A small turning latch keeps a drawer shut in the nose of a drone. Your part holds the latch's pivot.

Measure from the hub's flat front face: x sideways from the middle, z up from the lower deck, depth forward from the face. The face offers a bar from z = 51 to 58, 98 mm wide, with six 1.7 mm holes for 2.2 mm tapping screws at x = ±14, ±37 and ±46, z = 54.7. The edge of a deck lies flush above it, up to z = 60.

The pivot is at x = 0, z = 62. The latch's back runs 7.6 mm in front of the face. Its M3 screw reaches 4.5 mm behind that plane and is undone for service. A friction ring presses the latch back with 45 N, and a finger turns it with 8 N, 20 mm from the pivot.

The drawer fills the space below z = 51, and the battery tray overhangs from z = 72. It works outdoors. Yearly need: 30.

The pivot stands above the only bar that takes screws, so the bracket has to reach up over the deck's edge. I print it in PA12 on its back, with the boss growing upward.

A foot 102 × 6.4 mm and 2.5 mm thick lies on the bar. It spans z = 51.5 to 57.9, clear of the drawer, and has six 2.5 mm holes. A plate of the same thickness, 66 mm wide, rises from it to z = 70, 2 mm short of the tray.

The latch bears on the end of a boss 13 mm across and 7.6 mm high. The pivot screw comes out for service, and a thread cut in nylon would wear, so the boss has a 4 mm bore for a heat-set M3 insert. The bore ends 1.5 mm above the back, and a 3.4 mm hole goes on through that floor.

The part in build123d (millimetres):

```python
"""Latch bracket: x sideways from the middle, y up from the lower deck (the brief's z), z forward from the hub's face."""

import math
from build123d import *

HUB_H = 58
DECK_T = 2
CLEAR = {2: 2.4, 2.2: 2.5, 2.5: 2.9, 2.9: 3.3, 3: 3.4, 4: 4.5}
COLLAR_R = 98
COLLAR_T = 10
DECK_FRONT = (COLLAR_R + COLLAR_T + HUB_H / 2) / math.sqrt(2)
LATCH_Z = 62
LATCH_FACE = 104.5
BRACKET_T = 2.5
BRACKET_SCREWS = [(x, 54.7) for x in (-46, -37, -14, 14, 37, 46)]
PLINTH_H = 12
CENTRE = [(0, 0)]


def four_sides(quarter):
    """A closed outline from its first quarter, mirrored about x and y."""
    upper = quarter + [(-p[0], *p[1:]) for p in quarter[::-1]]
    return upper + [(p[0], -p[1], *p[2:]) for p in upper[::-1]]


def corner_ways(points):
    """Each corner of an anticlockwise outline with its radius, its way in and its way out."""
    spots = [Vector(*p[:2]) for p in points]
    for k, p in enumerate(spots):
        yield p, (*points[k], 0)[2], (p - spots[k - 1]).normalized(), (spots[(k + 1) % len(spots)] - p).normalized()


def rim(points):
    """The wire through corners (x, y, radius)."""
    bends = []
    for p, r, a, b in corner_ways(points):
        leg = r * math.tan(math.radians(a.get_angle(b)) / 2)
        bends.append((p - a * leg, a, p + b * leg))
    edges = []
    for (start, way, end), (following, _, _) in zip(bends, bends[1:] + bends[:1]):
        if start != end:
            edges.append(Edge.make_tangent_arc(start, way, end))
        edges.append(Edge.make_line(end, following))
    return Wire(edges)


def rectangle(x0, x1, y0, y1, r=0):
    return [(x0, y0, r), (x1, y0, r), (x1, y1, r), (x0, y1, r)]


def prism(points, z0, z1, on=Plane.XY, mode=Mode.ADD):
    extrude(on.offset(z0) * Face(rim(points)), z1 - z0, dir=on.z_dir, mode=mode)


def barrel(d, z0, z1, at=CENTRE, on=Plane.XY, mode=Mode.ADD):
    with Locations(*[on.location * Pos(x, y, (z0 + z1) / 2) for x, y in at]):
        Cylinder(d / 2, abs(z1 - z0), mode=mode)


def bore(d, z0, z1, at=CENTRE, on=Plane.XY):
    barrel(d, z0, z1, at, on, Mode.SUBTRACT)


top = HUB_H + DECK_T + PLINTH_H - 2
with BuildPart() as bracket:
    prism(four_sides([(51, 3.2, 1.5)]), 0, BRACKET_T, Plane.XY.shift_origin((0, BRACKET_SCREWS[0][1], 0)))
    prism(rectangle(-33, 33, HUB_H - 1, top, 2), 0, BRACKET_T)
    barrel(13, 0, LATCH_FACE - DECK_FRONT, [(0, LATCH_Z)])
    bore(4, 1.5, LATCH_FACE - DECK_FRONT, [(0, LATCH_Z)])
    bore(CLEAR[3], 0, 1.5, [(0, LATCH_Z)])
    bore(CLEAR[2.2], 0, BRACKET_T, BRACKET_SCREWS)

result = bracket.part
```
